- Core of a small electric gripper on a moving axis: joins motor and jaw guide, holds the linkage, bolts to the machine. Keep it light; 50 mm deep at most.
- Datum: centre of the guide's seat, z up, jaws along x.
- Motor: 42.3 square, face at z 28, M3 threads on a 31 square. Its 22 mm bearing ring stands out 2 and must be clamped.
- Guide: 24 wide, M3 threads at (±17.5, ±5.3), 3 mm dowels at (9, 5.5) and (-9, -5.5).
- Nut, 13.95 diameter, slides along z. Its 3 x 18 cross pin, along y, travels z 3.5 to 9 and needs an upper stop.
- Two levers, 5 thick, hub radius 3.5, on 3 x 20 pins along y at x ±14, z 9; 140 N each.
- Machine threads: M5 at z 23, M4 at z 15, x ±11, front and back; M4 at both heights, y ±11, both sides.
- 2,000 a year, indoors.

Threads on four sides and bores that must line up mean machining whatever the blank, so I mill it from 6061-T6 bar. At 46 x 43 the mounting faces stand clear of the motor.

One 14 mm bore guides the nut with 0.05 play. A slot 5.2 wide takes the levers, and its roof and ends lie close round their hubs, which holds them near their pins at assembly. Keyways 3.1 wide guide the cross pin's ends and stop it 0.15 past its travel.

The pivot bores are 2.98 for a press fit, opened to 3.4 at the front so that the pin is pressed only where it works. A 2 mm hole behind each lets it be driven out.

The bearing recess is 1.97 deep for a ring that stands out 2, so the motor screws clamp it. Those screws enter from below, seated at z 11.3; the guide's enter from above, seated at z 22. Two pockets 22 deep under the motor remove about 11 g.

CAD program (build123d, mm):

```python
"""Body."""

from math import radians, tan
from build123d import *

TAP_DRILL = {1.6: 1.25, 3: 2.5, 4: 3.3, 5: 4.2}
CLEAR_M3 = 3.2  # ISO 273, fine
CBORE_M3 = 5.8
LEAD_IN = 0.3
FINGER_L = 20.5
RAIL_H = 9
BODY_H = 28
Z_RAIL = FINGER_L
Z_BODY = Z_RAIL + RAIL_H
RAIL_SCREWS = [(sx * 17.5, sy * 5.3) for sx in (1, -1) for sy in (1, -1)]
RAIL_DOWELS = [(s * 9, s * 5.5) for s in (1, -1)]
PIN_D = 3
PIN_PRESS = 0.02
PIN_PRESS_D = PIN_D - PIN_PRESS
PIVOT_X, PIVOT_Z = 14, 38.5
PIVOT_L = 20
OVERTRAVEL = 0.15
NUT_BORE = 14
SLOT_W = 5.2
BODY_W, BODY_D, BODY_CORNER, BODY_EDGE = 46, 43, 5, 0.3  # all four mounting faces stand clear of the motor
BEVEL_H, BEVEL_IN = 6.5, 2.6
MOUNT_X, MOUNT_ROWS = 11, (23, 15)
FRONT_THREADS, SIDE_THREADS = (5, 4), (4, 4)  # the back and the left side are the same
MOUNT_DEPTH = {5: (7, 8.5), 4: (6, 7.5)}  # thread and drill
PIVOT_ENTRY_D, PIVOT_ENTRY_L = 3.4, 11
KNOCK_OUT_D, PIN_SEAT = 2, 0.1  # a pin's chamfer seats this far down the drill's cone; the pivots can be driven out from the back
SLOT_L, SLOT_DEPTH = 39.8, 12.7  # for the levers; its ends and its roof nest their hubs
KEYWAY_L, KEYWAY_W = 21.4, 3.1  # for the ends of the cross pin
KEYWAY_DEPTH = PIVOT_Z + PIN_D / 2 + OVERTRAVEL - Z_BODY
DOWEL_DEPTH = 5.2
HOLLOW_Y, HOLLOW, HOLLOW_DEPTH = 16, (14.4, 7), 22  # two pockets under the motor save weight
MOTOR_SCREW_SEAT = 11.3
RAIL_SCREW_SEAT = 22
BOLT = 31 / 2
PILOT_H = 2
NIP = 0.03  # the recess is this much shallower than the motor's bearing ring stands out, so that the motor screws clamp the ring
RECESS_DEPTH = PILOT_H - NIP
BOLTS = [(sx * BOLT, sy * BOLT) for sx in (1, -1) for sy in (1, -1)]
FIXED_D = 22
DOWN = (Align.CENTER, Align.CENTER, Align.MAX)


def slope(height, angle):
    return height * tan(radians(angle))


def cut_square(width, corner, depth=None, blend=0):
    """A square or rectangle with its corners cut at 45 degrees."""
    with BuildSketch(mode=Mode.PRIVATE) as outline:
        Rectangle(width, depth or width)
        chamfer(outline.vertices(), corner)
        if blend:
            fillet(outline.vertices(), blend)
    return outline.sketch


def slot(length, width, turn=0):
    with BuildSketch(mode=Mode.PRIVATE) as outline:
        SlotOverall(length, width, rotation=turn)
    return outline.sketch


def turned(*points):
    """The solid of a half section (radius, z) about z."""
    with BuildPart(mode=Mode.PRIVATE) as solid:
        with BuildSketch(Plane.XZ):
            Polygon(*points, align=None)
        revolve(axis=Axis.Z)
    return solid.part


def drilled(d, depth, mouth=LEAD_IN, point=140):
    """A blind hole from z = 0 down, with its lead-in and the drill's point."""
    return turned((0, 0), (d / 2 + mouth, 0), (d / 2, -mouth), (d / 2, -depth), (0, -depth - slope(d / 2, 90 - point / 2)))


def tapped(d, thread, drill, mouth=LEAD_IN):
    """A blind tapped hole from z = 0 down."""
    core = TAP_DRILL[d] / 2
    return turned((0, 0), (d / 2 + mouth, 0), (d / 2, -mouth), (d / 2, -thread), (core, -thread), (core, -drill), (0, -drill - slope(core, 20)))


def through(d, depth, mouth=LEAD_IN, far_mouth=0):
    """A through hole from z = 0 down, with a lead-in at one end or at both."""
    far = [(d / 2, far_mouth - depth)] if far_mouth else []
    return turned((0, 0), (d / 2 + mouth, 0), (d / 2, -mouth), *far, (d / 2 + far_mouth, -depth), (0, -depth))


def flared(outline, depth):
    """A pocket from z = 0 down, with a lead-in round its mouth."""
    with BuildPart(mode=Mode.PRIVATE) as pocket:
        extrude(outline, -depth)
        with BuildSketch():
            add(outline)
            offset(amount=LEAD_IN)
        extrude(amount=-LEAD_IN, taper=45)
    return pocket.part


def mount_holes():
    """The plane at the mouth of each mounting hole in the body, and its thread."""
    faces = [((0, s, 0), BODY_D / 2, FRONT_THREADS) for s in (-1, 1)] + [((s, 0, 0), BODY_W / 2, SIDE_THREADS) for s in (-1, 1)]
    return [(Plane((nx * far + ny * across, ny * far + nx * across, z), z_dir=(nx, ny, 0)), d)
            for (nx, ny, _), far, threads in faces for z, d in zip(MOUNT_ROWS, threads) for across in (-MOUNT_X, MOUNT_X)]


with BuildPart() as body:
    extrude(cut_square(BODY_W, BODY_CORNER, BODY_D), BODY_H)
    with BuildSketch(Plane.YZ):
        Polygon((BODY_D / 2 - BEVEL_IN, 0), (BODY_D / 2, 0), (BODY_D / 2, BEVEL_H), align=None)
        mirror(about=Plane.YZ)
    extrude(amount=BODY_W / 2, both=True, mode=Mode.SUBTRACT)
    chamfer(body.edges().group_by(Axis.Z)[-1], BODY_EDGE)
    # Recess for the fixed bearing, the bore that guides the nut, the levers' slot and the keyways
    with Locations((0, 0, BODY_H)):
        add(through(FIXED_D, RECESS_DEPTH), mode=Mode.SUBTRACT)
    with Locations(Rot(180, 0, 0)):
        add(through(NUT_BORE, BODY_H), mode=Mode.SUBTRACT)
        add(flared(slot(SLOT_L, SLOT_W), SLOT_DEPTH), mode=Mode.SUBTRACT)
        add(flared(slot(KEYWAY_L, KEYWAY_W, 90), KEYWAY_DEPTH), mode=Mode.SUBTRACT)
    with BuildSketch(Plane.XY.offset(BODY_H)):
        with Locations((0, HOLLOW_Y), (0, -HOLLOW_Y)):
            SlotOverall(*HOLLOW)
    extrude(amount=-HOLLOW_DEPTH, mode=Mode.SUBTRACT)
    # Pivot bores, opened out at the front; each pin is pressed home on the bore's floor
    with Locations(*[Plane((s * PIVOT_X, -BODY_D / 2, PIVOT_Z - Z_BODY), z_dir=(0, -1, 0)) for s in (1, -1)]):
        add(drilled(PIVOT_ENTRY_D, PIVOT_ENTRY_L, 0.1), mode=Mode.SUBTRACT)
        add(drilled(PIN_PRESS_D, (BODY_D + PIVOT_L) / 2 - PIN_SEAT, 0.1), mode=Mode.SUBTRACT)
        Cylinder(KNOCK_OUT_D / 2, BODY_D, align=DOWN, mode=Mode.SUBTRACT)
    # The motor's screws go in from below, the rail's from above
    with Locations(*[Plane((x, y, 0), z_dir=(0, 0, -1)) for x, y in BOLTS]):
        CounterBoreHole(CLEAR_M3 / 2, CBORE_M3 / 2, MOTOR_SCREW_SEAT)
    with Locations(*[(x, y, BODY_H) for x, y in RAIL_SCREWS]):
        CounterBoreHole(CLEAR_M3 / 2, CBORE_M3 / 2, BODY_H - RAIL_SCREW_SEAT)
    with Locations(*[Plane((x, y, 0), z_dir=(0, 0, -1)) for x, y in RAIL_DOWELS]):
        add(drilled(PIN_PRESS_D, DOWEL_DEPTH - PIN_SEAT), mode=Mode.SUBTRACT)
    for mouth, d in mount_holes():
        with Locations(mouth):
            add(tapped(d, *MOUNT_DEPTH[d]), mode=Mode.SUBTRACT)

result = body.part
```
